- Technicians in gloves turn this wheel to set a pipette's volume. It also holds the calibration screw.
- Heights are from the lower end of the volume screw's head.
- Volume screw: steel head, 8 mm across, 6 mm tall, knurled, with a 6 mm groove from 2 to 3.5.
- Calibration screw: M10 x 0.75 from 10.9 to 15.5, with a 7.5 mm nose below. It shifts 1.2 mm either way, braked by a 7.5 x 1 mm rubber ring on the nose. A pin tool must hold the wheel meanwhile.
- Lower end stop: a fixed face, 11.4 to 18.4 mm across, met level with the datum.
- Handle: 18.6 mm bore, with open flanks 7.5 mm from the axis.
- Loads: 40 N·mm in use; 0.3 N·m forced, giving 300 N at the stop; 450 N upward on the calibration screw (estimate).
- Wiped with 70% ethanol; 50,000 a year.

A wheel pressed or glued on could creep up the screw under the 450 N blows and shift the volume, so this one is moulded over the screw's head. The knurl takes the torque. Plastic in the groove takes the 450 N pull: 450 / (π × 8 × 1.5) = 12 MPa in shear. PBT with 30% glass is stiff enough for that and for the fine calibration thread, which an unscrewing core forms.

The wheel is 18 mm across, so it stands 1.5 mm proud of the flanks. At that radius 40 N·mm needs 4.4 N from the finger. Thirty-two grooves give grip. They taper from both ends toward a smooth band, so they draw out of the mould.

A ring-shaped hollow 7.5 mm deep is cored from below, because 5 mm of solid plastic round the hub would sink. The rim beside it meets the end stop at about 5 MPa.

The brake ring's 1 mm cord sits in a 0.8 mm gap. Two 1.2 mm holes in the top take the pin tool.

CAD program (CadQuery, mm):

```python
"""Thumbwheel. Ribbed but for a smooth band, and moulded over the screw's head."""

from math import radians, tan
import cadquery as cq

DRAFT = 0.55
LEAN = tan(radians(DRAFT))
SCREW_D = 8
SCREW_NECK = 6
WHEEL_D, WHEEL_H, WHEEL_RIBS, WHEEL_BAND = 18, 15.5, 32, (5.3, 7.7)
HUB_RECESS = 0.8
HUB_GROOVE = (2, 3.5)
BRAKE_H = 1.4
CAL_D = 10
CAL_THREAD = 5.8
CAL_NOSE = 7.5


def outline(*corners):
    """A sketch through corners (u, v), or (u, v, radius) where it is rounded."""
    points = [c[:2] for c in corners]
    sketch = cq.Sketch().polygon(points + points[:1])
    for u, v, radius in (c for c in corners if len(c) > 2):
        sketch.reset().vertices(cq.selectors.NearestToPointSelector((u, v, 0))).fillet(radius)
    return sketch.reset()


def drafted(d, z0, z1):
    """A round core or boss of diameter d at z0 that narrows toward z1."""
    height = abs(z1 - z0)
    return cq.Solid.makeCone(d / 2, d / 2 - LEAN * height, height,
                             cq.Vector(0, 0, z0), cq.Vector(0, 0, 1 if z1 > z0 else -1))


r, hub, neck, (low, high) = WHEEL_D / 2, SCREW_D / 2, SCREW_NECK / 2, HUB_GROOVE
thread, gland = WHEEL_H - CAL_THREAD, CAL_NOSE / 2 + 0.8
profile = outline((7.2, 0), (r - 0.1, 0, 0.3), (r, WHEEL_BAND[0]), (r, WHEEL_BAND[1]), (r - 0.1, WHEEL_H, 0.3),
                  (CAL_D / 2, WHEEL_H), (CAL_D / 2, thread), (gland, thread), (gland, thread - BRAKE_H), (hub, thread - BRAKE_H),
                  (hub, high), (neck, high), (neck, low), (hub, low), (hub, HUB_RECESS),
                  (5.5, HUB_RECESS), (5.6, 7.5, 0.6), (7.1, 7.5, 0.6))  # cored out
wheel = cq.Workplane("XZ").placeSketch(profile).revolve(360, (0, 0, 0), (0, 1, 0))

ribs = cq.Workplane("XY").polarArray(r + 0.1, 180 / WHEEL_RIBS, 360, WHEEL_RIBS)
for groove in (drafted(1.2, 0, WHEEL_BAND[0]), drafted(1.2, WHEEL_H, WHEEL_BAND[1])):
    wheel = wheel.cut(ribs.eachpoint(lambda loc: groove.moved(loc), True))

wheel = (
    wheel.copyWorkplane(cq.Workplane("XY", origin=(0, 0, WHEEL_H)))
    .pushPoints([(6.7, 0), (-6.7, 0)])  # for the calibration tool
    .hole(1.2, 2)
)

result = wheel
```
